A rear wheel of glass-filled nylon must take its torque from a steel axle without working loose. Design the piece between them.

Start from the shoulder on the axle. It is no collar, only the ends of two flats milled into the 12 mm round, each 1.5 mm deep. From there the axle is 12 mm round with two flats 9 mm apart, for a length of 17 mm; an M8 thread follows. The nylon hub is 27 mm across. It begins 2.5 mm past the shoulder and is 15 mm long, and its opening will be moulded to whatever form you choose. A lock nut on a washer, 24 mm across, closes the stack from outside. The bearing carrier ends 1 mm before the shoulder.

Peak torque is 11 N m, reversing many times an hour. Wet grass and fertiliser get in. Two in each mower make 80,000 a year.

If nylon sat directly on the flats, 11 N m would press it with about 35 MPa on average and twice that at the edges, and it would creep until the wheel rattled. So steel takes the flats, and a larger form hands the torque on.

That form is a hexagon, 19.1 mm across and 15 long, its six edges rounded to a radius of 1 mm. Its six sides bring the mean pressure on the nylon down to about 7.5 MPa, and 2.6 mm of hub remains outside the corners. It is pressed in with 0.1 mm of interference. Sharp edges would lower the mean pressure to about 6 MPa, but they would start cracks in the nylon, which the press fit keeps in tension. The wheel's designer is asked to mould the hub's opening 19 mm across, with the same radius of 1 mm in its corners.

A flange, 26 mm across and 2.5 thick, sits between the shoulder and the hub's end. The whole piece is 17.5 mm long, half a millimetre more than the flats, so the nut clamps it steel on steel against the shoulder. That seat is only about 16 mm² in all: the 15 N m that an M8 thread usually gets would press it with about 600 MPa and crush the sintered steel. So the nut is tightened to 4 N m beyond its own drag, which gives about 2.5 kN and 160 MPa.

Every face runs along one axis, so it can be pressed from stainless powder over a flatted rod and sintered, with no machining. Stainless stands the wet.

CAD program (OpenSCAD, mm):

```openscad
// Wheel driver. z runs outward along the axle; the axle's shoulder is at z = 14.5.

$fn = 96;
eps = 0.01;

AXLE_D = 12;
AXLE_FLATS = 9;
WEB_Z = [29, 32];
HUB_Z = 17;

// the steel piece that takes the axle's torque into the nylon hub; its hexagon's edges are rounded, to spare the nylon
DRIVER_HEXAGON = 19;
DRIVER_FLANGE = 26;
DRIVER_FOOT = 14.5;
DRIVER_PRESS = 0.1;
DRIVER_EDGE = 1;

// A round with two flats, which face x.
module flatted(d, across_flats, z0, z1) {
    translate([0, 0, z0])
        linear_extrude(z1 - z0)
            intersection() {
                circle(d = d);
                square([across_flats, 2 * d], center = true);
            }
}

module hexagon(spanner, z0, z1, r) {
    translate([0, 0, z0])
        linear_extrude(z1 - z0)
            offset(r = r) offset(delta = -r)
                rotate(30) circle(r = spanner / sqrt(3), $fn = 6);
}

module driver_bore(z0, z1) {
    flatted(AXLE_D + 0.06, AXLE_FLATS + 0.06, z0, z1);
}

module driver() {
    difference() {
        union() {
            translate([0, 0, DRIVER_FOOT])
                cylinder(d = DRIVER_FLANGE, h = HUB_Z - DRIVER_FOOT);
            hexagon(DRIVER_HEXAGON + DRIVER_PRESS, HUB_Z - eps, WEB_Z[1], DRIVER_EDGE);
        }
        driver_bore(DRIVER_FOOT - 1, WEB_Z[1] + 1);
    }
}

driver();
```
